- Body of a DN100 PN16 wafer butterfly valve: holds seat and stem, carries the actuator. 3,000 a year.
- Datum: the pipe's axis and the stem's, which passes 3 mm beside it.
- Pipe flanges: 158 mm raised faces, 36 mm in front of the stem and 20 mm behind; 220 mm outside; M16 studs on 180 mm, 22.5° either side of the stem.
- Metal seal: from 20 to 16 mm in front of the stem, 98 mm wide at its front. Its 30° cone leans 15° and widens towards the stem. Its corner swings at 56.6 mm round the stem.
- Two stem bushes: 20 mm outside, 26 mm flanges seated 55.5 mm from the pipe's axis, 6 kN each.
- Packing: a 3 mm ring, four graphite rings 18 × 28 × 5 mm, a gland on two M8 studs.
- Yoke: ISO 5211 F07 bolt circle and a 55 mm register, 142.5 mm up.
- Water, steam or oil to 200 °C; shell test 24 bar.

Ring, neck, ears and top flange in one piece would waste most of a solid block. I investment cast it in 316 and machine the working faces.

The seat is a land from 21 to 14 mm in front of the stem, so the whole seal lies on it. Metal presses on metal there, so it is hardfaced and ground. Behind it the bore opens to 110 mm, because the seal's corner reaches 56.6 − 3 = 53.6 mm from the pipe's axis. Two flats in that round bore seat the bush flanges squarely.

At its waist the ring is 13 mm thick, but only 9.9 mm at the flats' outermost corners, 58.1 mm from the pipe's axis. The shell test gives 2.4 × 58.1 / 9.9 = 14 MPa there.

The neck is 29 mm thick and reaches 41 mm, for the packing, only at 111 mm, just past the pipe flanges. The packing bore is 27.5 mm deep. Its rings fill 23, so the gland is guided for 4.5 mm before it presses. The lower stem bore is blind and needs no packing.

The model, in CadQuery:

```python
"""Body."""

from math import cos, hypot, radians, sin, tan
import cadquery as cq

PITCH = {2: 0.4, 2.5: 0.45, 3: 0.5, 4: 0.7, 5: 0.8, 6: 1, 8: 1.25, 16: 1.5}
CLEAR = {2: 2.4, 3: 3.4, 4: 4.5, 5: 5.5, 6: 6.6, 8: 9}
THREAD = {"stud": 10, "disc": 7.5, "cover": 10.5, "plate": 10.5, "deck": 12.5, "pad": 14, "earth": 9, "tab": 5, "bezel": 6, "dial": 8.5, "clip": 8}  # depths
CAST_BREAK = 0.5
CENTRE = [(0, 0)]


def polar(r, angle, x=0):
    return (x + r * cos(radians(angle)), r * sin(radians(angle)))


def bolt_circle(d, count, start=0, x=0):
    return [polar(d / 2, start + 360 * k / count, x) for k in range(count)]


FACE_D, FACE_TO_FACE, FRONT = 158, 56, -36  # EN 1092-1 DN100 PN16 raised face, the same at the back
BACK = FRONT + FACE_TO_FACE
RIM_FRONT, RIM_BACK, WAIST_D = 7, 12, 136
GROOVES, GROOVE_DEEP = (128, 137, 146), 0.4
MOUTH_D, THROAT_D, MOUTH_DEEP = 118, 107, 6
BORE_D, FLAT_W, FLAT_R = 110, 37, 5  # behind the seat, with a flat for each bush
EAR_W, EAR_TOP, EAR_R, EAR_Y, EAR_T = 103, 101, 19, -8, 7
EAR_HOLE, EAR_HOLES = 18, [polar(180 / 2, a) for a in (67.5, 112.5, 247.5, 292.5)]  # four of the flange's eight M16
NECK_D, BOSS_END, BOX_D, BOX_Z = 29, -111, 41, 111
TAG_W, TAG_H, TAG_Z, TAG_Y = 21, 15, 94, -17
LOW_TAG_W, LOW_TAG_H, LOW_TAG_Z, LOW_TAG_Y = 14, 13, 82.5, -15.5
FLANGE_D, FLANGE_Z, FLANGE_T, FLANGE_R, F07_CIRCLE = 90, 142.5, 10, 1.5, 70  # ISO 5211 F07
F07 = bolt_circle(F07_CIRCLE, 4, 45)
SPIGOT_D = 55
SPIGOT_H = 5
BODY_TOP = FLANGE_Z + SPIGOT_H
STEM_X, SEAL_Y, CONE_TILT = -3, -20, 15  # the three offsets
SEAL_W, SEAT_FRONT, SEAT_BACK = 98, -21, -14
APEX = (-SEAL_W / 2, SEAL_Y - SEAL_W / tan(radians(2 * CONE_TILT)), 0)
CONE_ENDS = (160, 200)  # from the apex
BUSH_D = 20
BUSH_Z = 55.5
STEM_FLOOR = -76
PACK_D = 28
PACK_Z = 120
STUD_Y = 21
STUDS = [(0, -STUD_Y), (0, STUD_Y)]
SLIP = 0.06


def turned(points):
    """Revolves (radius, place) points about Y."""
    return cq.Workplane("XY").polyline(points).close().revolve(360, (0, 0, 0), (0, 1, 0))


def oblong(w, h, r, length, at):
    """A block with round corners, extruded towards -y."""
    return cq.Workplane("XZ", origin=at).rect(w, h).extrude(length).edges("|Y").fillet(r)


def seat_cone():
    """The hardfaced seat and the seal share this cone. Its -x flank is parallel to the bore."""
    (near, far), slope = CONE_ENDS, tan(radians(CONE_TILT))
    cone = turned([(0, near), (near * slope, near), (far * slope, far), (0, far)])
    return cone.rotate((0, 0, 0), (0, 0, 1), -CONE_TILT).translate(APEX)


def body_casting():
    rim, waist, low = FACE_D / 2, WAIST_D / 2, FLANGE_Z - FLANGE_T
    body = turned([(0, FRONT), (rim, FRONT), (rim, FRONT + RIM_FRONT), (waist, FRONT + RIM_FRONT + 1),
                   (waist, BACK - RIM_BACK - 1), (rim, BACK - RIM_BACK), (rim, BACK), (0, BACK)])
    body = body.edges("%CIRCLE").filter(lambda e: abs(e.radius() - waist) < 0.01).fillet(3)

    ears = oblong(EAR_W, 2 * EAR_TOP, EAR_R, EAR_T, (0, EAR_Y + EAR_T, 0)).faces("|Y").edges().fillet(1.5)

    def at_ear_root(edge):
        on_waist = all(abs(hypot(v.X, v.Z) - waist) < 0.01 for v in edge.Vertices())
        return on_waist and EAR_Y - 0.1 < edge.Center().y < EAR_Y + EAR_T + 0.1

    body = body.union(ears)
    body = body.edges().filter(at_ear_root).fillet(1.2)

    neck = (
        cq.Workplane("XZ", origin=(STEM_X, 0, 0))
        .polyline([(0, BOSS_END), (NECK_D / 2, BOSS_END), (NECK_D / 2, BOX_Z - 4), (BOX_D / 2, BOX_Z), (BOX_D / 2, low), (FLANGE_D / 2, low),
                   (FLANGE_D / 2, FLANGE_Z), (SPIGOT_D / 2 - SLIP / 2, FLANGE_Z),
                   (SPIGOT_D / 2 - SLIP / 2, BODY_TOP), (0, BODY_TOP)])
        .close()
        .revolve(360, (0, 0, 0), (0, 1, 0))
    )
    neck = neck.edges("%CIRCLE").filter(lambda e: e.radius() < BOX_D / 2 + 0.01).fillet(2)
    neck = neck.edges("%CIRCLE").filter(lambda e: e.radius() > FLANGE_D / 2 - 0.01 and e.Center().z < low + 0.01).fillet(FLANGE_R)

    tag = oblong(TAG_W, TAG_H, 2, -TAG_Y, (STEM_X, 0, TAG_Z)).faces("<Y").edges().fillet(1)  # pad for the size mark
    low_tag = oblong(LOW_TAG_W, LOW_TAG_H, 1.5, -LOW_TAG_Y, (STEM_X, 0, LOW_TAG_Z)).faces("<Y").edges().fillet(0.8)  # pad for the heat number
    return body.union(neck).union(tag).union(low_tag)


body = (
    body_casting()
    .cut(turned([(0, FRONT), (MOUTH_D / 2, FRONT), (THROAT_D / 2, FRONT + MOUTH_DEEP), (THROAT_D / 2, SEAT_FRONT), (0, SEAT_FRONT)]))
    .cut(cq.Workplane("XZ", origin=(0, BACK, 0)).circle(BORE_D / 2).extrude(BACK - SEAT_BACK))
    .cut(oblong(FLAT_W, 2 * BUSH_Z, FLAT_R, BACK - SEAT_BACK, (STEM_X, BACK, 0)))
    .cut(seat_cone())
)

front_face, *_, back_face = sorted(body.faces("|Y").vals(), key=lambda f: f.Center().y)
*_, flange, spigot = sorted(body.faces("|Z").vals(), key=lambda f: f.Center().z)
sharp = back_face.Edges() + [edge for face in (front_face, flange, spigot) for edge in face.outerWire().Edges()]
body = body.newObject(sharp).chamfer(CAST_BREAK)

for d in GROOVES:
    for y, deep in ((FRONT, GROOVE_DEEP), (BACK, -GROOVE_DEEP)):
        body = body.cut(turned([(d / 2 - GROOVE_DEEP, y), (d / 2, y + deep), (d / 2 + GROOVE_DEEP, y)]))

ear_front = cq.Workplane("XZ", origin=(0, EAR_Y, 0))
ear_back = cq.Workplane(cq.Plane((0, EAR_Y + EAR_T, 0), (1, 0, 0), (0, 1, 0)))
for side in (ear_front, ear_back):
    body = body.copyWorkplane(side).pushPoints(EAR_HOLES).cskHole(EAR_HOLE, EAR_HOLE + 2 * CAST_BREAK, 90)

# Blind threads, drilled two pitches deeper.
body = (
    body.copyWorkplane(cq.Workplane("XY", origin=(STEM_X, 0, BODY_TOP)))
    .pushPoints(CENTRE).hole(PACK_D, BODY_TOP - PACK_Z)
    .pushPoints(CENTRE).hole(BUSH_D, BODY_TOP - STEM_FLOOR)
    .pushPoints(STUDS).hole(8, THREAD["stud"])
    .pushPoints(STUDS).hole(8 - PITCH[8], THREAD["stud"] + 2 * PITCH[8])
)
body = (
    body.copyWorkplane(cq.Workplane("XY", origin=(STEM_X, 0, FLANGE_Z)))
    .pushPoints(F07).hole(CLEAR[8], FLANGE_T)
)

result = body
```
